In an electronic pipette this part turns a motor's rotation into the piston's stroke, 15.8 mm up and 2.5 mm down from zero. Heights are from the piston's head at zero: the head has a nose 1.2 mm high, tapering from 3.7 to 2.4 mm, and presses up with 4 to 7 N, or 8 N when driven down; a greased M3 × 0.5 screw with 6 N mm hangs from above to 26; a fixed ring with a 5.9 mm bore lies at 16.3 to 23.8; a frame wall 4.2 to 6.2 mm in front of the axis has a 2.4 mm slot from 26.5 to 50.8, whose ends limit the travel, and an ejector moves just beyond that wall. Behind the axis, from 3.3 to 6.5 mm, an optical sensor with a 2 mm gap must see zero at height 29, and 20,000 parts are needed a year.

Acetal slides well on a greased steel screw and moulds accurately. It is black so that the flag stops the sensor's light.

A tube of 5.6 mm passes the 5.9 mm ring and stands on the piston's head, with the nose centred in its 3.84 mm mouth. At the mouth its section is 8.9 mm², so 8 N gives only 0.9 MPa. Two core pins form the bores.

The nut sits from 29 to 35. There it stays fully on the screw even 2.5 mm below zero, with 12 turns of thread engaged. The thread is tapped after moulding.

A 2.2 mm key runs in the slot. It carries 6 N mm / 5 mm = 1.2 N and ends 0.3 mm inside the wall's front face, clear of the ejector. Key and nut are 6 mm high, so the slot's ends stop them at both limits. The 1.2 mm flag has 0.4 mm each side in the sensor, and its lower edge marks zero.

The part in FreeCAD (millimetres):

```python
"""Slider. From the piston's head: a tube round the lead screw, and the nut with key and flag. It is black, to stop the sensor's light."""

import FreeCAD as App
import Part
from FreeCAD import Vector

SLIDER_HALF = 3.2
TUBE_R = 2.8
NUT_Z = 29
NUT_L = 6
KEY_W = 2.2
LEAD_D = 3
WEB_FRONT = -6.2
CHANNEL_BACK = 6.5

tube_bore = Part.makeCone(LEAD_D / 2 + 0.42, LEAD_D / 2 + 0.15, NUT_Z)
nut_bore = Part.makeCylinder(LEAD_D / 2, NUT_L, Vector(0, 0, NUT_Z))

tip = Part.makeCone(TUBE_R - 0.25, TUBE_R, 0.8)
tube = Part.makeCylinder(TUBE_R, NUT_Z - 0.8, Vector(0, 0, 0.8))
nut = Part.makeCylinder(SLIDER_HALF, NUT_L, Vector(0, 0, NUT_Z))

key_front = 0.3 + WEB_FRONT
key = Part.makeBox(KEY_W, -key_front, NUT_L, Vector(-KEY_W / 2, key_front, NUT_Z))
flag = Part.makeBox(1.2, CHANNEL_BACK - 0.7, NUT_L, Vector(-1.2 / 2, 0, NUT_Z))

slider = tip.multiFuse([tube, nut, key, flag]).removeSplitter()
slider = slider.cut(tube_bore).cut(nut_bore).removeSplitter()

result = slider
Part.show(result)
```
